- Needed: 30,000 a year, one per pool cleaning robot. It closes the hull's right side over the gears.
- Datum: x outward from the robot's middle, y rearward, z up from the floor.
- Lid, top panel and back shell end at x 127.7; their curved outline is given. The chassis wall's outer face is at x 132. Its edge has round ends, 73.05 mm in radius about (y, z) = (±99, 82), and this part laps over it.
- Five chassis posts, 8 mm, end at x 152: (y, z) = (0, 144), (±150, 118), (±70, 22). Their 3.5 mm screws also hold a flat cover outside this part.
- Gear teeth turn up to x 150. Wheel hubs pass outward at y ±98, z 80, and an idler gear's hub at y 0, z 80.
- The drive pinion's hub, 12 mm, ends at x 151.3, at (44.9, 129.9), and a brush gear's hub, 19 mm, at x 151.6, at (-147.9, 54.6). Neither may slide off.
- A lid pin's head ends at x 147.5, at (-165, 88.5). It must not work out.
- A 19.4 mm brush shaft passes at (-106.8, 24.7).
- Tyres begin at x 160.
- Sun, chlorinated water, knocks against pool walls.

This is a visible shell that also keeps three loose pieces in place. I mould it in ASA with a 2.5 mm wall and pull it along the axles, so no slides are needed.

The outer face ends in a ledge at x 152, which rests on the five posts. The rim round it runs on to x 158 and leaves 2 mm to the tyres. The cover lies inside this rim, and one set of screws clamps both pieces.

A long opening, 100 mm high with round ends on the two axles, lets the wheel hubs through. Its upper edge is at z 130, so the ledge still covers the upper half of the pinion's hub with 0.7 mm of play. It also covers more than half of the brush gear's hub. A 5 mm peg reaches in to 0.5 mm from the lid pin's head and holds the pin without a fastener. The brush shaft gets a 22 mm hole, which runs 5 mm into the long opening.

Above the wheels the wall leans inward and blends into the shoulder with a 7 mm radius.

The model, in FreeCAD:

```python
"""Right cheek."""

from math import acos, atan2, cos, degrees, hypot, radians, sin, tan
import FreeCAD as App
import Part
from FreeCAD import Vector


def polar(centre, radius, angle):
    return centre[0] + radius * cos(radians(angle)), centre[1] + radius * sin(radians(angle))


def lean(height, draft=1.0):
    return abs(height) * tan(radians(draft))


def both(*points):
    """Each point, and its mirror image with the first coordinate reversed."""
    return [(s * x, *rest) for x, *rest in points for s in (1, -1)]


WALL = 2.5
SEAM = 0.5
COVE = 1.5
CLEAR = {2.9: 3.3, 3.5: 4.0, 4.2: 4.8}
TYRE_R = 80
AXLE_Y = 98
AXLE_Z = TYRE_R
HULL_Y = 99
HULL_Z = 82
HULL_R = 72
CROWN = [(90, 151), (166, 108.5), (446, 90)]  # tangent arcs from the nose up: radius, angle of the normal at its end
BROW_R = 30
PANEL_X = 127.7
CHEEK_X, CHEEK_END_X, CHEEK_PROUD = PANEL_X + SEAM, 158, 1
SHOULDER = [(76, 87), (75, 78)]  # lower and upper radius, at the inner and the outer end
CHEEK_SLOPE, CHEEK_COVE, CHEEK_EDGE = [(140, 164), (133, 225)], 7, 3.5
LEDGE_X, LIP = 152, 3.6
COVER_X = LEDGE_X + WALL
COVER_SCREWS = [(0, 144), *both((150, 118), (70, 22))]  # y, z; all but the first lie behind the wheels
HINGE = (-165, 88.5)
HINGE_BOSS_X = 146
HINGE_PIN_HEAD = (8, 1.5)
MODULE = 2
PINION_TEETH = 12
WHEEL_TEETH = 44
BRUSH_REACH = MODULE * (PINION_TEETH + WHEEL_TEETH) / 2
AXLES = {"front": (-AXLE_Y, AXLE_Z), "rear": (AXLE_Y, AXLE_Z)}
BRUSH_ANGLES = {"nose": 207, "floor": 261}  # directions from the front axle, in degrees from rearward toward up
BRUSHES = {name: polar(AXLES["front"], BRUSH_REACH, angle) for name, angle in BRUSH_ANGLES.items()}
PLUG_R = 9.5


def cross_post(d, x0, x1, at, draft=0.75):
    """A boss along x through (y, z): d across at x0, with draft toward x1."""
    return Part.makeCone(d / 2, d / 2 - lean(x1 - x0, draft), abs(x1 - x0), Vector(x0, *at), Vector(x1 - x0, 0, 0))


def arc(x, centre, radius, a0, a1):
    return Part.Arc(*[Vector(x, *polar(centre, radius, a)) for a in (a0, (a0 + a1) / 2, a1)]).toShape()


def belt(x, arcs, grow=0):
    """A closed outline at x: arcs (centre, radius, from, to), joined by straight lines."""
    curves = [arc(x, centre, radius + grow, a0, a1) for centre, radius, a0, a1 in arcs]
    edges = []
    for a, b in zip(curves, curves[1:] + curves[:1]):
        edges.append(a)
        p, q = a.valueAt(a.LastParameter), b.valueAt(b.FirstParameter)
        if (p - q).Length > 1e-4:
            edges.append(Part.LineSegment(p, q).toShape())
    return Part.Wire(edges)


def crown_arcs():
    """The body's side view: up the nose, over the brow, down the back to the hull."""
    arcs, point, angle = [], (-HULL_Y - HULL_R, HULL_Z), 180
    for radius, end in CROWN:
        centre = polar(point, -radius, angle)
        arcs.append((centre, radius, angle, end))
        point, angle = polar(centre, radius, end), end
    brow = polar(point, -BROW_R, angle)
    dy, dz = HULL_Y - brow[0], HULL_Z - brow[1]
    back = degrees(atan2(dz, dy) + acos((BROW_R - HULL_R) / hypot(dy, dz)))
    return [*arcs, (brow, BROW_R, angle, back), ((HULL_Y, HULL_Z), HULL_R, back, 0)]


def shoulder_arcs(lower, upper):
    y = HULL_Y + lower - upper
    return [((-y, HULL_Z), upper, 180, 90), ((y, HULL_Z), upper, 90, 0), ((HULL_Y, HULL_Z), lower, 0, -90), ((-HULL_Y, HULL_Z), lower, -90, -180)]


def prism(arcs, x0, x1, grow=0):
    return Part.Face(belt(x0, arcs, grow)).extrude(Vector(x1 - x0, 0, 0))


def flat_face(body, normal):
    """The largest plane face of the body that is square to the normal."""
    faces = [f for f in body.Faces if isinstance(f.Surface, Part.Plane) and f.Surface.Axis.cross(normal).Length < 1e-5]
    return max(faces, key=lambda f: f.Area)


def cheek_body(depth, start):
    """The right cheek as a solid, that deep under its skin."""
    end = LEDGE_X if depth else CHEEK_END_X
    rate = (end - CHEEK_X) / (CHEEK_END_X - CHEEK_X), (start - CHEEK_X) / (CHEEK_END_X - CHEEK_X)
    rims = [belt(x, shoulder_arcs(*[a + (b - a) * t for a, b in zip(*SHOULDER)]), -depth) for x, t in zip((end, start), rate)]
    shoulder = Part.makeLoft(rims, True, True)
    outer_end = max(shoulder.Faces, key=lambda f: f.CenterOfMass.x)
    shoulder = shoulder.makeFillet(COVE if depth else 2, outer_end.OuterWire.Edges)

    (x0, z0), (x1, z1) = CHEEK_SLOPE
    normal = Vector(z1 - z0, 0, x0 - x1).normalize()
    upper = Part.makeLoft([belt(x, crown_arcs(), CHEEK_PROUD - depth - (x - CHEEK_X) / 4) for x in (start, CHEEK_END_X)], True, True)
    upper = upper.cut(Part.makeCylinder(500, 100, Vector(x0 - depth, 0, z0), normal)).Solids[0]
    upper = upper.makeFillet(CHEEK_EDGE, [e for e in flat_face(upper, normal).Edges if e.CenterOfMass.z > HULL_Z + 1])

    body = shoulder.fuse(upper).Solids[0]
    foot = [e for e in flat_face(body, normal).Edges
            if shoulder.isInside(e.valueAt((e.FirstParameter + e.LastParameter) / 2), 0.01, True)]
    return body.makeFillet(CHEEK_COVE + depth / WALL, foot)  # the wall blends into the shoulder


def cover_plate(grow, x0, x1):
    return prism(shoulder_arcs(*SHOULDER[1]), x0, x1, grow - LIP)


def make_right_cheek():
    part = cheek_body(0, CHEEK_X)
    part = part.cut(cheek_body(WALL, CHEEK_X - 1))
    part = part.cut(cover_plate(0, COVER_X, CHEEK_END_X + 1))
    # opening to the gears
    part = part.cut(prism([(AXLES["rear"], 50, 90, -90), (AXLES["front"], 50, -90, -270)], LEDGE_X, COVER_X))
    holes = [(BRUSHES["floor"], PLUG_R + 1.5), *[(at, CLEAR[3.5] / 2) for at in COVER_SCREWS]]
    for at, radius in holes:
        part = part.cut(Part.makeCylinder(radius, WALL, Vector(LEDGE_X, *at), Vector(1, 0, 0)))
    part = part.fuse(cross_post(5, LEDGE_X + 1, HINGE_BOSS_X + HINGE_PIN_HEAD[1] + 0.5, HINGE))  # keeps the hinge pin in
    return part.removeSplitter()


result = make_right_cheek()
Part.show(result)
```
